Live parts of a drone's motor controller stand out of a 22 x 45 mm window in a flat metal top, and need a shield against spray and fingers. From the window's middle, with x toward the motor, two 12 mm capacitors at x = 4.5, y = ±16 rise 14 mm, three posts at x = -6 rise 7 mm, and three 5 mm leads at 7 mm pitch leave toward the motor with their centres 4.5 mm above the top. The motor's side, partly spinning, stands 16 mm away from 9 mm up. It has to come off for repairs, and 1,800 are wanted a year.

Bare terminals at battery voltage call for an insulating shield, and at this volume a small mould pays. I choose glass-filled nylon, which stands the warmth beside the motor, with an even 2 mm wall.

The hood is 29 mm long and 54 mm wide at its rim, so it covers the window, with a flat edge to seal against the metal. Toward the motor it reaches 14.5 mm, which leaves 1.5 mm to the motor's side. It is 26 mm high, with four low ribs on the roof.

The leads take up 19 mm of width and reach 7 mm high. A notch 23 mm wide and 8 mm high in the motor side passes them, and as it is open at the rim, the cover lifts straight off over the leads. All the sides lean inward by about 3°, so it leaves a mould that parts at the rim, without slides.

Nothing in its shape holds it down, and the leads fill only a third of the notch, which would let spray in to the terminals. I therefore bed the whole rim in neutral-cure silicone and fill the notch round the leads with it too. For repairs the silicone is cut along the rim and peeled off.

The model, in CadQuery:

```python
"""Capacitor cover."""

import cadquery as cq

HUMP, HUMP_WALL, HUMP_NOTCH, HUMP_RIBS = (29, 54, 26), 2, (22, 8), (4, 4)


def both_sides(half):
    """A whole outline from its right half."""
    return [*half, *[(-x, y) for x, y in reversed(half)]]


def hump_form(wall):
    long, wide, high = HUMP
    section = both_sides([(wide / 2, -wall), (wide / 2 - 1, high - 10), (wide / 2 - 10, high)])
    side = both_sides([(long / 2, -wall), (long / 2 - 1, high - 5), (long / 2 - 7, high + 1)])
    front = cq.Workplane("XZ").polyline(side).close()
    end = cq.Workplane("YZ").polyline(section).close()
    if wall:
        front, end = front.offset2D(-wall), end.offset2D(-wall)
    return front.extrude(wide, both=True).intersect(end.extrude(long, both=True))


def hump_ribs():
    long, wide, high = HUMP
    return (
        cq.Workplane("XY", origin=(0, 0, high))
        .rarray(HUMP_RIBS[1], 1, HUMP_RIBS[0], 1)
        .rect(1.6, wide - 22)
        .extrude(1.2, taper=10)
    )


def hump_notch():
    wide, high = HUMP_NOTCH
    return (
        cq.Workplane("YZ")
        .polyline(both_sides([(wide / 2 + 0.5, 0), (wide / 2, high)]))
        .close()
        .extrude(HUMP[0])
        .edges("|X and >Z")
        .fillet(2)
    )


result = (
    hump_form(0)
    .union(hump_ribs())
    .cut(hump_form(HUMP_WALL))
    .cut(hump_notch())
)
```
